Needed: the rigid core of a 50 mm caster wheel for office chairs, 2,000,000 a year. Places along the axle are from the caster's middle plane.

- It turns on a fixed, greased steel axle, 7.8 mm thick out to 21.3 mm, with a rounded nose from there to 23.2 mm, 6.7 mm across at its end.
- The axle has a groove, 6.5 mm across, from 6.5 to 8.3 mm. The body's boss ends at 6.5 mm.
- The wheel is pushed on by hand, stays on against 150 N, and can be prised off unharmed.
- A soft plastic tyre, 40 mm inside and 50 mm outside, is moulded round it from 9 to 24.3 mm. It must not creep round or slip off, and no glue is available.
- The floor pushes with 250 N, 16.75 mm out.
- The outer face shows, and keeps dirt out of the bearing.

The core is one PA6 moulding, pulled straight along its axis, so that nylon runs directly on the steel. The closed part of the bearing reaches from 14 to 21.3 mm, round the floor's line of push: 250 / (7.8 × 7.3) = 4.4 MPa.

To snap on, the hub must pass a 7.8 mm axle with a 7 mm opening. A closed ring would stretch 11%, so four slits part the mouth into fingers 7.2 mm long. Their barbs catch 0.4 mm a side on about 7.2 mm², or 21 MPa at 150 N. Their holding flanks slope at 50°, so that prising lifts them out. Behind the barbs the bore is 8.2 mm wide, so the mould must first draw back the steel round the fingers; they then spring 0.6 mm a side to strip off its pin.

Twelve ribs join hub and rim, about 2.2 mm thick at the hub and 1.4 mm at the rim. Near the hub they are cut back, to leave the fingers free. The outer face is closed and slightly domed. A flange round the rim, with twelve notches, locks the tyre both ways.

The model, in CadQuery:

```python
"""Wheel core."""

import cadquery as cq
from math import radians, sqrt, tan

DRAFT, RIB_DRAFT, BORE_DRAFT = 1, 0.6, 0.5  # degrees: on walls, on thin ribs, and in bores
SLOPE, BORE_SLOPE = (tan(radians(angle)) for angle in (DRAFT, BORE_DRAFT))
ROOT_R = 0.8
BOSS_HALF = 6.5
AXLE_BORE, LEAD_IN = 8, 0.6
WHEEL_OUT = 24.5
WHEEL_IN = 9
WHEEL_MID = (WHEEL_IN + WHEEL_OUT) / 2
CORE_R, CORE_FACE = 20, 24.3
DISC_R, DISC_STEP, DISC_BEVEL, DOME = 18.9, 0.5, 0.2, 0.8
RIM_T = 2
KEY_R, KEY_T, KEY_NOTCHES, NOTCH_R = 22.5, 2, 12, 1.5  # flange that keys the tread
HUB_R, HUB_END, HUB_FLOOR = 6.7, BOSS_HALF + 0.3, 23.6
BEARING_AT = 19.5  # where the hub's drafted bore has its nominal size
SPOKES, SPOKE_T, SPOKE_HUB_T, SPOKE_START, SPOKE_ROUND = 12, 1.3, 2.2, 9.5, 1.5
FINGERS, FINGER_ROOT, SLIT_W = 4, 14, 1.1  # slits part the hub's mouth into spring fingers; the closed bearing lies beyond, under the crown
BARB_D, BARB_LEAD, BARB_LAND, BARB_FLANK = 7, 0.3, 0.5, 50  # the fingers snap into the axle's groove; the flank's angle lets a wheel be prised off
AXLE_HALF = 23.2
NOSE_L = 1.9

rim, bore, barb, hub_draft = CORE_R - RIM_T, AXLE_BORE / 2, BARB_D / 2, SLOPE * (HUB_FLOOR - HUB_END)
journal_end, barb_back = AXLE_HALF - NOSE_L, HUB_END + BARB_LEAD + BARB_LAND
mouth, foot = (bore + BORE_SLOPE * (BEARING_AT - z) for z in (barb_back, journal_end))
disc, ceiling = CORE_FACE + DISC_STEP, CORE_FACE - RIM_T
key_low, key_high = WHEEL_MID - KEY_T / 2, WHEEL_MID + KEY_T / 2
key_root = CORE_R + SLOPE * (key_low - WHEEL_IN)
roots = (rim - hub_draft, ceiling), (HUB_R + hub_draft, ceiling + DOME)
dome_r = (DISC_R**2 + DOME**2) / (2 * DOME)
dome_mid = (DISC_R / 2, disc + DOME - dome_r + sqrt(dome_r**2 - (DISC_R / 2) ** 2))

# Spokes, cut back toward the hub so that its fingers stand free
valley = (
    cq.Sketch()
    .polygon([(bore, SPOKE_START), (rim - RIM_T, SPOKE_START), (HUB_R + 1, FINGER_ROOT), (bore, SPOKE_START)])
    .vertices(">Y")
    .fillet(SPOKE_ROUND)
)
spoke = (
    cq.Workplane("XY", origin=(0, 0, SPOKE_START))
    .polyline([
        (HUB_R - 1, -SPOKE_HUB_T / 2), (rim + 1, -SPOKE_T / 2),
        (rim + 1, SPOKE_T / 2), (HUB_R - 1, SPOKE_HUB_T / 2),
    ])
    .close()
    .extrude(ceiling + DOME + 0.2 - SPOKE_START, taper=-RIB_DRAFT)
    .cut(cq.Workplane("XZ").placeSketch(valley).revolve(360, (0, 0, 0), (0, 1, 0)))
)

outline = (
    cq.Workplane("XY")
    .moveTo(0, disc + DOME)
    .threePointArc(dome_mid, (DISC_R, disc))
    .polyline([
        (DISC_R + DISC_BEVEL, CORE_FACE), (CORE_R, CORE_FACE),  # stepped ring of the face
        (key_root, key_high), (KEY_R, key_high), (KEY_R, key_low), (key_root, key_low),  # key flange
        (CORE_R, WHEEL_IN), (rim, WHEEL_IN), *roots, (HUB_R, HUB_END),  # rim and hub
        (mouth, HUB_END), (barb, HUB_END + BARB_LEAD), (barb, barb_back),  # barb
        (mouth, barb_back + (mouth - barb) / tan(radians(BARB_FLANK))),  # holding flank
        (foot, journal_end), (foot - LEAD_IN / 2, HUB_FLOOR), (0, HUB_FLOOR),  # bearing
    ], includeCurrent=True)
    .close()
    .val()
)
root_corners = [cq.selectors.NearestToPointSelector((x, y, 0)) for x, y in roots]
section = cq.Sketch().face(outline).vertices(root_corners[0] + root_corners[1]).fillet(ROOT_R)
core = cq.Workplane("XZ").placeSketch(section).revolve(360, (0, 0, 0), (0, 1, 0))
for i in range(SPOKES):
    core = core.union(spoke.rotate((0, 0, 0), (0, 0, 1), i * 360 / SPOKES))

# Slits between the fingers, and notches in the key flange
slit = (
    cq.Sketch()
    .polygon([
        (-SLIT_W / 2 - SLOPE * FINGER_ROOT, 0), (SLIT_W / 2 + SLOPE * FINGER_ROOT, 0),
        (SLIT_W / 2, FINGER_ROOT), (-SLIT_W / 2, FINGER_ROOT),
        (-SLIT_W / 2 - SLOPE * FINGER_ROOT, 0),
    ])
    .vertices(">Y")
    .fillet(0.45 * SLIT_W)
)
cutter = cq.Workplane("YZ").placeSketch(slit).extrude(HUB_R + 0.5)
for i in range(FINGERS):
    core = core.cut(cutter.rotate((0, 0, 0), (0, 0, 1), 180 / SPOKES + i * 360 / FINGERS))
notches = (
    cq.Workplane("XY", origin=(0, 0, key_low))
    .polarArray(KEY_R, 180 / KEY_NOTCHES, 360, KEY_NOTCHES)
    .circle(NOTCH_R)
    .extrude(KEY_T)
)
core = core.cut(notches)

result = core
```
